- Holds four upright cup tubes in a turning magazine. Each magazine has one near the foot and one near the top, so 600 a year.
- Datum: the magazine's axis.
- Tubes: clear acrylic, 86 mm outside, 500 mm long, 0.47 kg each, every 90° on a 100 mm radius. The cups inside stand on a fixed shelf, not on the tubes.
- Lower spider only: it sits on a spindle with a 15 mm spigot and a 48 mm flange, with four M4 threads on a 36 mm circle, 45° from the tubes.
- An inductive switch below, at 49.5 mm radius and 30° from a tube's centreline, must see metal once every quarter turn.
- Drive torque 2 N m, slow.
- A wall stands 170 mm from the axis. Beside the lower spider, the cup dropper's motor tower stands 161.5 mm from it. The magazine can be seen from outside.

I make both spiders alike, so one cutting program and one spare serve top and bottom. The upper one simply leaves its centre holes unused.

Clear acrylic matches the tubes and bonds to them directly. Each tube hole is 86.2 mm, 0.1 mm a side for the adhesive, and the 8 mm thickness gives the bond its height. With two spiders far apart, the tubes themselves brace the magazine.

The disc is 304 mm across. That leaves 9 mm of rim outside the tubes, 18 mm to the wall and 9.5 mm to the motor tower.

In the middle are a 15.3 mm hole for the spigot and four 6 mm holes for the M4 screws. Plastic can't trigger the switch, so four 5.5 mm holes on a 99 mm circle take M5 screws, whose heads are the targets. Those holes are drilled, and the rest is laser-cut. The laser leaves stress in the edges, which would craze under the adhesive, so each disc is annealed for some hours at 80 °C and cooled slowly before the tubes are bonded in.

The part in CadQuery (millimetres):

```python
"""Turret spider."""

import math
import cadquery as cq

CLEAR = {3: 3.4, 4: 4.5, 5: 5.5, 6: 6.6, 8: 9}  # clearance holes


def ring(diameter, count, start=0, u=0, v=0):
    """Points evenly spaced on a pitch circle about (u, v)."""
    turns = [math.radians(start + 360 * k / count) for k in range(count)]
    return [(u + diameter / 2 * math.cos(a), v + diameter / 2 * math.sin(a)) for a in turns]


BEARINGS = {"625": (5, 16, 5), "6000": (10, 26, 8), "6001": (12, 28, 8), "6002": (15, 32, 9)}
TURRET_R = 100
CUP_TUBE_D = 86
CUP_TUBES = ring(2 * TURRET_R, 4, 180)
CUP_SPIDER_T = 8
CUP_SPIDER_D = 304
CUP_SPIDER_SCREWS = ring(36, 4, 45)
INDEX_SCREWS = ring(99, 4, -30)

result = (
    cq.Workplane("XY")
    .circle(CUP_SPIDER_D / 2)
    .pushPoints(CUP_TUBES)
    .circle((CUP_TUBE_D + 0.2) / 2)
    .pushPoints([(0, 0)])
    .circle((BEARINGS["6002"][0] + 0.3) / 2)
    .pushPoints(CUP_SPIDER_SCREWS)
    .circle(6 / 2)
    .pushPoints(INDEX_SCREWS)
    .circle(CLEAR[5] / 2)
    .extrude(CUP_SPIDER_T)
)
```
